This housing holds a 70,000 rpm air spindle, 100 a year, under 1.5 N m of tilt. From its rear face, it takes a 34.04 x 55 mm bearing with galleries at z 3 to 21.5 and 30.5 to 49, and gathers turbine air leaving near 40 mm diameter into 7 mm exhausts at 105° and 128°; on the same 29 mm radius come bearing air (3 mm, 285°), shaping air (5 mm, 248°) bound for the front, M3 screws (60° in thirds), and M4 x 40 screws (30° in thirds) with 1 mm washers, for threads from z -16 to -26.5, while 3 mm dowels sit at 31.5 mm radius, 45° and 204°. Outside are a sealed 70 mm bore, and from z 43 to 57 a sealed 48 mm air ring with three M3 set screws at z 46.5; a 4 mm pin at z 26, 105°, must reach the 25 mm shaft.

The housing is turned from 6061-T6, light at the robot's wrist and conductive. The bearing is shrunk into a 34 mm bore against a shoulder at z 55; a 29 mm hole beyond passes the shaft. Then the rear face and the bearing are ground together, so the turbine meets one flat plane.

A gutter 3 mm wide and 7 mm deep, at 19.5 mm radius, collects spent air, and two 6 mm slots lead it to the exhausts. Bearing air runs down a blind hole and in through cross holes at z 9.5 and 32.5, one to each gallery. The first lies just below the gutter. Set screws plug their mouths.

The body is 69.9 mm across to z 40, where shaping air comes out, then steps to a 47.9 mm nose for the air ring. A shallow groove there takes the set screws, so their burrs do not jam the ring. The M4 screws seat at z 14, giving 9 mm of thread. A 4.2 mm hole at z 26 admits the locking pin.

CAD program (CadQuery, mm):

```python
"""Spindle housing."""

import math
import cadquery as cq

PLAY = 0.1  # pilots and spigots, off the shaft
EDGE, SMALL_EDGE = 0.5, 0.3
POINT = 140  # drill points
COARSE = {2.5: 0.45, 3: 0.5, 4: 0.7, 5: 0.8, 6: 1, 8: 1.25}
CLEAR = {2.5: 2.7, 3: 3.4, 4: 4.5, 5: 5.5}
COUNTERBORE = {3: 6, 4: 7.5, 5: 9.5}
GROOVE = {1: (1.4, 0.8), 1.5: (2.1, 1.2), 2: (2.8, 1.6)}  # O-ring cord: width and depth of its groove
DOWEL_SEAT = 2.98
PORT_R = 29  # circle of the spindle's air ports and screws
AIR = {"drive": (322, 5), "shaping": (248, 5), "bearing": (285, 3), "brake": (220, 3)}  # angle, bore
EXHAUSTS = (105, 128)
EXHAUST_W = 6
MOUNT_FIRST, CLOSE_FIRST = 30, 60
MOUNT_SEAT = 14
DOWEL_R = 31.5
DOWEL_ANGLES = (45, 204)
SPINDLE_D = 70
HOUSING_L, NOSE_D, NOSE_L, NOSE_BORE, HOUSING_SEAL, NOSE_SEAL = 40, 48, 17, 29, 35.5, 11.5
RING_SCREW_AT = 6.5
NOSE_GROOVE_W = 3.2
NOSE_GROOVE_D = 46.4
GUTTER_R, GUTTER_W, GUTTER_DEPTH = 19.5, 3, 7  # gathers the turbine's spent air
DOWEL_DEPTH = 6
BEARING_D = 34
BEARING_L = 55
FEEDS = (9.5, 32.5)
PLUG_D = 3
PLUG_TAP = 4.2
LOCK_AT, LOCK_D = 26, 4.2  # with the shroud off, a 4 mm pin holds the shaft here while the cup is changed


def polar(r, angle):
    return r * math.cos(math.radians(angle)), r * math.sin(math.radians(angle))


def radial(angle, r, z):
    """A workplane on a round piece, its z pointing outward."""
    return cq.Workplane(cq.Plane(origin=(*polar(r, angle), z), xDir=(0, 0, -1), normal=(*polar(1, angle), 0)))


SPINDLE_DOWELS = [polar(DOWEL_R, angle) for angle in DOWEL_ANGLES]


def turned(*corners):
    """A turned piece, from the corners (diameter, z) of its half section."""
    return cq.Workplane("XZ").polyline([(d / 2, z) for d, z in corners]).close().revolve(360, (0, 0), (0, 1))


def groove(d, z, width, floor_d):
    """The four corners of a groove that begins at z; a negative width runs the other way."""
    return (d, z), (floor_d, z), (floor_d, z + width), (d, z + width)


def seal_groove(d, z, cord):
    width, depth = GROOVE[cord]
    return groove(d, z, width, d - 2 * depth)


def point_length(d, angle=POINT):
    return d / 2 / math.tan(math.radians(angle / 2))


def drilled(d, depth):
    """A blind hole with its drill's point, up from z = 0."""
    return turned((0, 0), (d, 0), (d, depth), (0, depth + point_length(d)))


def ream_drill(d):
    return round((d - 0.15) * 20) / 20


def reamed(d, depth):
    """A blind reamed hole, drilled 1 deeper, up from z = 0."""
    return drilled(ream_drill(d), depth + 1).union(cq.Workplane("XY").circle(d / 2).extrude(depth))


def tap_drill(d, pitch):
    return round((d - pitch) * 20) / 20


def tapped(d, depth, pitch=None):
    """A blind thread, drilled three pitches deeper, up from z = 0."""
    pitch = pitch or COARSE[d]
    core, floor = tap_drill(d, pitch), depth + 3 * pitch
    return turned((0, 0), (d, 0), (d, depth), (core, depth), (core, floor), (0, floor + point_length(core)))


def feed_drilling(angle, z):
    """Leads bearing air from the port's gallery in to a bearing; a set screw shuts its mouth."""
    mouth = radial(angle, SPINDLE_D / 2, z)
    plug = mouth.circle(PLUG_D / 2).extrude(-PLUG_TAP, combine=False)
    core = mouth.circle(tap_drill(PLUG_D, COARSE[PLUG_D]) / 2).extrude(-((SPINDLE_D - BEARING_D) / 2 + 1), combine=False)
    return plug.union(core)


outside, nose, end = SPINDLE_D - PLAY, NOSE_D - PLAY, HOUSING_L + NOSE_L
housing = turned(
    (BEARING_D + 2 * SMALL_EDGE, 0),
    (outside - 2 * SMALL_EDGE, 0),
    (outside, SMALL_EDGE),
    *seal_groove(outside, HOUSING_SEAL, 1.5),
    (outside, HOUSING_L - EDGE),
    (outside - 2 * EDGE, HOUSING_L),
    (nose, HOUSING_L),
    *groove(nose, HOUSING_L + RING_SCREW_AT - NOSE_GROOVE_W / 2, NOSE_GROOVE_W, NOSE_GROOVE_D),
    *seal_groove(nose, HOUSING_L + NOSE_SEAL, 1.5),
    (nose, end - EDGE),
    (nose - 2 * EDGE, end),
    (NOSE_BORE + 2 * SMALL_EDGE, end),
    (NOSE_BORE, end - SMALL_EDGE),
    (NOSE_BORE, BEARING_L),
    (BEARING_D, BEARING_L),
    (BEARING_D, SMALL_EDGE),
)

gutter = cq.Workplane("XY").circle(GUTTER_R + GUTTER_W / 2).circle(GUTTER_R - GUTTER_W / 2).extrude(GUTTER_DEPTH)
exhaust_from = GUTTER_R + GUTTER_W - 1
for angle in EXHAUSTS:
    gutter = gutter.union(
        cq.Workplane("XY")
        .pushPoints([polar((exhaust_from + PORT_R) / 2, angle)])
        .slot2D(PORT_R - exhaust_from + EXHAUST_W, EXHAUST_W, angle)
        .extrude(GUTTER_DEPTH)
    )
housing = housing.cut(gutter)

shoulder = cq.Workplane("XY", origin=(0, 0, HOUSING_L))
housing = (
    housing.copyWorkplane(shoulder)
    .pushPoints([polar(PORT_R, MOUNT_FIRST + 120 * k) for k in range(3)])
    .cboreHole(CLEAR[4], COUNTERBORE[4], HOUSING_L - MOUNT_SEAT)
)
housing = housing.copyWorkplane(shoulder).pushPoints([polar(PORT_R, AIR["shaping"][0])]).hole(AIR["shaping"][1])

for at, hole in (
    (polar(PORT_R, AIR["bearing"][0]), drilled(AIR["bearing"][1], FEEDS[1] + 1.5)),
    *[(at, reamed(DOWEL_SEAT, DOWEL_DEPTH + 0.5)) for at in SPINDLE_DOWELS],
    *[(polar(PORT_R, CLOSE_FIRST + 120 * k), tapped(3, 8.5)) for k in range(3)],
):
    housing = housing.cut(hole.translate((*at, 0)))
for z in FEEDS:
    housing = housing.cut(feed_drilling(AIR["bearing"][0], z))
housing = housing.cut(radial(EXHAUSTS[0], 0, LOCK_AT).circle(LOCK_D / 2).extrude(SPINDLE_D))

result = housing
```
